Design the tail piece of a sliding tube, 14 mm outside and 10 mm inside, that a helper draws out of a 60 mm barrel on a worn breastplate. It has to stop the tube at full reach against a hand pull of 100 N, fix its angle there, and lead a 5 mm cable sheath, whose end ferrule is 6 mm, into the tube without a sharp edge. The barrel's bore is 14.4 mm. Its rear end has a notch 5.6 mm wide and 3 mm deep, reaching 11.1 mm from the axis. Opposite the notch a slot of the same width runs the barrel's whole length and is open to the outside. After half a turn the tube must pull free through the barrel. Ten a year, used indoors.

Stop, angle and release can all come from a single key. It is 5 mm wide and reaches 10.5 mm from the axis, which leaves 0.6 mm of play in the notch's width and 0.6 mm at its end. Turned by 180°, the same key runs along the slot.

A 100 N pull bears on 3.3 × 5 mm outside the barrel's bore, so 6 MPa, which nylon takes. Printing in PA12 powder makes key and bush in one piece without a tool.

The 3 mm flange is 13.8 mm across, so it slides through the barrel. In front of it a plug, 9.7 mm across and 10 mm long, leaves 0.15 mm all round for glue in the tube. The 6.4 mm bore passes the ferrule, and opens to 10.4 mm at the tail so that the sheath bends over a cone.

CAD program (FreeCAD, mm):

```python
"""Boom bush."""

import FreeCAD as App
import Part
from FreeCAD import Vector

BOOM_D = 14
BOOM_BORE = 10
BUSH_T, BUSH_L, BUSH_BORE = 3, 10, 6.4
KEY_W = 5
KEY_R = 10.5


def turned(profile):
    """A solid of revolution about z from its (radius, z) corners."""
    points = [Vector(r, 0, z) for r, z in profile]
    face = Part.Face(Part.makePolygon(points + points[:1]))
    return face.revolve(Vector(0, 0, 0), Vector(0, 0, 1), 360)


bore, plug, rim = BUSH_BORE / 2, BOOM_BORE / 2 - 0.15, BOOM_D / 2 - 0.1
blank = turned([(bore + 2, -BUSH_T), (rim - 0.5, -BUSH_T), (rim, 0.5 - BUSH_T), (rim, 0), (plug, 0), (plug, BUSH_L - 0.4), (plug - 0.4, BUSH_L), (bore, BUSH_L), (bore, 1)])
key_l = KEY_R - rim + 1.5
key = Part.makeBox(key_l, KEY_W, BUSH_T, Vector(KEY_R - key_l, -KEY_W / 2, -BUSH_T))
bush = blank.fuse(key).removeSplitter()

result = bush
Part.show(result)
```
